We need the left half of a toy robot's hand: the fixed upper claw with its round palm. Each of the two hands takes one, so 120,000 a year.

All positions are from the wrist axis, x to the tail, y up; angles run from +x over +y.

- The arm's cheeks stand 7.1 mm each side of the hand's seam. A wrist post of about 4.5 mm passes through, and a 2.5 mm pin on the cheek enters 1.4 mm deep at (5.1, −0.5).
- Inside the palm turns the lower claw's eye, 8.4 mm across and 4.8 mm thick over the seam. Its neck, 4.2 mm wide, points to 236° when shut and swings on by 30°. The hand must stop it at both ends.
- A toy gun plugs in along 162° and is glued to this half: a spigot of 8.6 mm from 5 to 8.1 mm out.
- The right half has two 1.6 mm holes, 2.4 mm deep, at (−4.4, 13.5) and (4.4, −4.4).

No solvent may reach the moving claw. The finish is silver; tips must be blunt.

Solvent is ruled out, so this half carries two pins with crush ribs, 1.78 mm over the ribs, that press into the right half's holes. The arm's cheeks then keep the halves together.

It is an ABS shell with 1.6 mm walls, injection moulded and sprayed silver.

- **Palm:** half of a drum, 16 mm across and 7 mm thick, with 0.1 mm to the cheek. A 5 mm bore clears the wrist post and a 2.6 mm hole takes the cheek's pin.
- **Window:** it opens the palm's rim for the lower claw's neck over 30°. Its two edges are the stops, so none are added.
- **Room for the eye:** 2.5 mm deep from the seam, against the eye's 2.4.
- **Gun seat:** half of an 8.65 mm bore along 162°. The spigot has 0.05 mm of play in it, so glue holds the gun. The seat opens into the claw's room, so that glue must be free of solvent.
- **Finger:** the claw's front is set back 1.2 mm from the seam, so the two halves show two fingers with a 2.4 mm gap. Each finger is solid, which also closes the shell behind it.
- **Tip:** rounded by 0.9 mm in the side view, of which the draft leaves 0.8 mm at the outer face. Its edge on the gap is sharp. With a radius of only 0.4 mm that corner would go 0.5 mm into the 1.02 x 1.15 mm slot of the sharp-point gauge for toys, which is just enough to count as sharp: the gauge's sensing head lies 0.38 mm down and trips when pushed 0.12 mm further. With 0.9 mm the corner enters by only 0.3 mm and doesn't reach the head. The right half's designer is asked for the same radius on the other finger.

The model, in CadQuery:

```python
"""Upper claw left. Pressed on its pins, so that no solvent gets to the lower claw; the arm's cheeks keep the halves together.
The origin is not on the wrist axis, which stands at WRIST; z runs from the seam into this half."""

import math
import cadquery as cq

WALL, EDGE_R, DRAFT, PIN_DRAFT = 1.6, 0.8, 1.0, 0.6
GROOVE, GROOVE_DEEP = 0.7, 0.5  # panel lines
SNUG = 0.1
DOWEL_D, DOWEL_L, DOWEL_BOSS_D = 1.6, 2.2, 3.6  # pins that locate two halves without screws
BEYOND = 40  # a height that is outside every half shell
POST_D = 4.4
TUBE_D = 7.2
WRIST = (-47, 126.7)
CLAW_RANGE = 30
CRUSH = 0.2
HAND_R = 8
HAND_W = 7
UPPER_CLAW = [(-49, 126), (-52.4, 135.4, 3, 0.3), (-56.6, 138.8, 3, 0.15), (-69.6, 138.4, 0.9, 0.6), (-65.4, 144, 10), (-55, 147.8, 10), (-46.4, 142.4, 8, 0.6), (-43.6, 127)]  # the tip's 0.9 keeps it off the sensing head of the sharp-point gauge
UPPER_CLAW_FACET = [(-56, 130, 6.8), (-54, 148, 6.8), (-70, 138, 3.8)]
UPPER_CLAW_LINES, FINGER_SLOT, FINGER_GAP = [[(-56.6, 138.6), (-52.4, 146.4)], [(-54.6, 136.6), (-50, 145)]], (-72, -61.6, 135, 150), 1.2
CLAW_EYE_T = 2.4
CLAW_NECK = 236
CLAW_NECK_W = 4.2
UPPER_CLAW_DOWELS = [(-51.4, 140.2), (-42.6, 122.3)]
HAND_KEY, HAND_KEY_D = (-41.9, 126.2), 2.5
BLASTER_AIM = 162
BLASTER_SPIGOT = 8.6


def polar(centre, radius, angle):
    return centre[0] + radius * math.cos(math.radians(angle)), centre[1] + radius * math.sin(math.radians(angle))


def slope(angle):
    return math.tan(math.radians(angle))


def corners(shape, z, depths, least=0.0):
    """The outline's corners at height z, each edge moved in by its depth: where each rounding starts, the sharp corner, and where it ends.
    Radii up to least are left off."""
    points = [cq.Vector(c[0], c[1], z) for c in shape]
    hand = math.copysign(1, sum(a.x * b.y - b.x * a.y for a, b in zip(points, points[1:] + points[:1])))
    ways = [(b - a).normalized() for a, b in zip(points, points[1:] + points[:1])]
    turns = [ways[k - 1].cross(way).z * hand for k, way in enumerate(ways)]
    moved = [p + (ways[k] * depths[k - 1] - ways[k - 1] * depths[k]) * (1 / turns[k]) for k, p in enumerate(points)]
    lengths = [(b - a).Length for a, b in zip(moved, moved[1:] + moved[:1])]
    ring = []
    for k, p in enumerate(moved):
        radius, half = shape[k][2] if len(shape[k]) > 2 else EDGE_R, ways[k - 1].getAngle(ways[k]) / 2
        radius = max(radius - math.copysign(1, turns[k]) * min(depths[k - 1], depths[k]), min(radius, 0.25)) if radius > least else 0
        reach = min(radius * math.tan(half), 0.48 * lengths[k - 1], 0.48 * lengths[k])
        ring.append((p - ways[k - 1] * reach, p, p + ways[k] * reach, half))
    return ring


def is_round(corner):
    return (corner[2] - corner[0]).Length > 1e-6


def arc(corner):
    a, p, b, half = corner
    return cq.Edge.makeThreePointArc(a, p + (a + b - p * 2).normalized() * ((a - p).Length * math.tan(half / 2)), b)


def arc_centre(corner):
    a, p, b, half = corner
    return p + (a + b - p * 2).normalized() * ((a - p).Length / math.sin(half))


def outline(ring):
    edges = []
    for corner, following in zip(ring, ring[1:] + ring[:1]):
        if is_round(corner):
            edges.append(arc(corner))
        edges.append(cq.Edge.makeLine(corner[2], following[0]))
    return cq.Wire.assembleEdges(edges)


def band(lower, upper):
    """The faces between two rings of corners."""
    faces = []
    for k, (low, high) in enumerate(zip(lower, upper)):
        n = (k + 1) % len(lower)
        faces.append(cq.Face.makeFromWires(cq.Wire.makePolygon([low[2], lower[n][0], upper[n][0], high[2]], close=True)))
        if is_round(low):
            a, p, b, half = low
            c0, c1 = arc_centre(low), arc_centre(high)
            if math.hypot(c0.x - c1.x, c0.y - c1.y) < 1e-7:
                axis = (p - a).cross(b - p).normalized()
                section = cq.Wire.makePolygon([a, high[0], c1, c0], close=True)
                wedge = cq.Solid.revolve(section, [], 2 * math.degrees(half), c0, c0 + axis)
                faces += [face for face in wedge.Faces() if face.geomType() in ("CONE", "CYLINDER")]
            else:
                faces.append(cq.Face.makeRuledSurface(arc(low), arc(high)))
    return faces


def pad(shape, high, bevel=None, wall=0.0, base=0.0, draft=DRAFT, facets=()):
    """The outline raised from base to high with draft.
    bevel: (across, down) at the top edge; facets: planes through three points that slice the top; wall gives the room inside it."""
    shares, flush = [c[3] if len(c) > 3 else 1 for c in shape], [0] * len(shape)

    def ring(z, extra):
        return corners(shape, z, [wall + abs(z - base) * slope(draft) + e for e in extra], wall + 0.3 if wall > 0 else 0)

    def lean(share):
        return math.atan2(bevel[0] * share, bevel[1])

    rings = [ring(base, flush)]
    if bevel is None:
        rings.append(ring(high - wall, flush))
    else:
        rings.append(ring(high - bevel[1] - wall * math.tan(lean(1) / 2), flush))
        rings.append(ring(high - wall, [max(bevel[0] * s + wall * (math.tan(math.pi / 4 - lean(s) / 2) - 1), 0) for s in shares]))
    faces = [cq.Face.makeFromWires(outline(rings[0])), cq.Face.makeFromWires(outline(rings[-1]))]
    for lower, upper in zip(rings, rings[1:]):
        faces += band(lower, upper)
    body = cq.Workplane(obj=cq.Solid.makeSolid(cq.Shell.makeShell(faces)).fix())
    for a, b, c in facets:
        normal = (cq.Vector(b) - cq.Vector(a)).cross(cq.Vector(c) - cq.Vector(a)).normalized()
        normal = normal * math.copysign(1, normal.z)
        plane = cq.Plane(origin=cq.Vector(a) - normal * wall, normal=normal)
        body = body.cut(cq.Workplane(plane).rect(200, 200).extrude(100))
    return body


def turned(at, profile):
    """A profile of (radius, z) turned about z."""
    return cq.Workplane("XZ").polyline(profile).close().revolve(360, (0, 0, 0), (0, 1, 0)).translate((*at, 0))


def drum(at, radius, high, bevel=0.5, wall=0.0, base=0.0):
    """A round boss with draft and a bevel; wall gives the room inside it."""
    top, knee, shoulder = high - wall, high - bevel - 0.4 * wall, radius - wall - (high - base) * slope(DRAFT)
    edge = [(shoulder, knee), (shoulder - (top - knee), top)] if top > knee + 0.1 else [(shoulder, top)]
    return turned(at, [(0, base), (radius - wall, base), *edge, (0, top)])


def peg(at, d, tip, root):
    """A post of diameter d at its tip, with draft towards its root."""
    return turned(at, [(0, tip), (d / 2, tip), (d / 2 + abs(root - tip) * slope(PIN_DRAFT), root), (0, root)])


def bore(at, d, low, high):
    return cq.Workplane("XY", origin=(*at, low)).circle(d / 2).extrude(high - low)


def crush_peg(hole, length):
    """A peg along z, just tight in its hole, with four crush ribs and a lead-in."""
    ribs = pad([(*polar((0, 0), (hole + CRUSH) / 2, 90 * k), 0) for k in range(4)], length - 0.4, (0.2, 0.4), base=-0.5, draft=0)
    radius = hole / 2 + 0.02
    return turned((0, 0), [(0, -0.5), (radius, -0.5), (radius, length - 0.3), (radius - 0.3, length), (0, length)]).union(ribs)


def box(x0, x1, y0, y1, radius=0):
    return [(x0, y0, radius), (x1, y0, radius), (x1, y1, radius), (x0, y1, radius)]


def rib(shape, tip, root):
    """A rib, or a blade of the mould, with the given outline at its tip and draft towards its root."""
    return pad(shape, root, base=tip, draft=-PIN_DRAFT)


def stroke(path, low, width=GROOVE):
    """A band along a line, from low to beyond the skin."""
    (x0, y0), (x1, y1) = path
    plane = cq.Plane(origin=((x0 + x1) / 2, (y0 + y1) / 2, low), xDir=(x1 - x0, y1 - y0, 0), normal=(0, 0, 1))
    return cq.Workplane(plane).rect(math.hypot(x1 - x0, y1 - y0), width).extrude(BEYOND - low)


def upper_claw_form(wall):
    return drum(WRIST, HAND_R, HAND_W, 0.8, wall).union(pad(UPPER_CLAW, HAND_W - 0.2, (2.4, 2.6), wall, facets=[UPPER_CLAW_FACET]))


def upper_claw_half():
    """One of two fingers, on half of the hand's drum. The edges of its window stop the lower claw."""
    shut, wide = (polar(WRIST, CLAW_NECK_W / 2 + 0.02, a) for a in (CLAW_NECK - 90, CLAW_NECK + CLAW_RANGE + 90))
    window = [(*c, 0) for c in (shut, polar(shut, HAND_R + 3, CLAW_NECK), polar(wide, HAND_R + 3, CLAW_NECK + CLAW_RANGE), wide)]
    skin, (x0, x1, y0, y1) = upper_claw_form(0), FINGER_SLOT

    # panel lines that follow the skin
    floor = skin.translate((0, 0, -GROOVE_DEEP))
    claw = skin
    for path in UPPER_CLAW_LINES:
        claw = claw.cut(stroke(path, 4).cut(floor))

    # the room inside, with the columns left standing in it
    room = upper_claw_form(WALL)
    columns = [peg(WRIST, TUBE_D, CLAW_EYE_T + SNUG, 20), rib(box(x0, x1 + 1.2, y0, y1), 0, 9)]
    columns += [peg(at, DOWEL_BOSS_D, 0, BEYOND) for at in UPPER_CLAW_DOWELS]
    for column in columns:
        room = room.cut(column)
    claw = claw.cut(room)

    blaster_plane = cq.Plane(origin=(*WRIST, 0), xDir=(0, 0, 1), normal=(*polar((0, 0), 1, BLASTER_AIM), 0))
    spigot = cq.Workplane(blaster_plane).workplane(offset=4.6).circle((BLASTER_SPIGOT + 0.05) / 2).extrude(12 - 4.6)
    return (
        claw.cut(rib(box(*FINGER_SLOT), FINGER_GAP, -1))
        .cut(spigot)
        .cut(rib(window, CLAW_EYE_T + SNUG, -1))
        .cut(bore(WRIST, POST_D + 0.6, -1, 9))
        .cut(bore(HAND_KEY, HAND_KEY_D + SNUG, 4, 9))
    )


result = upper_claw_half()
for at in UPPER_CLAW_DOWELS:
    result = result.union(crush_peg(DOWEL_D - 0.02, DOWEL_L).mirror("XY").translate((*at, 0)))
```
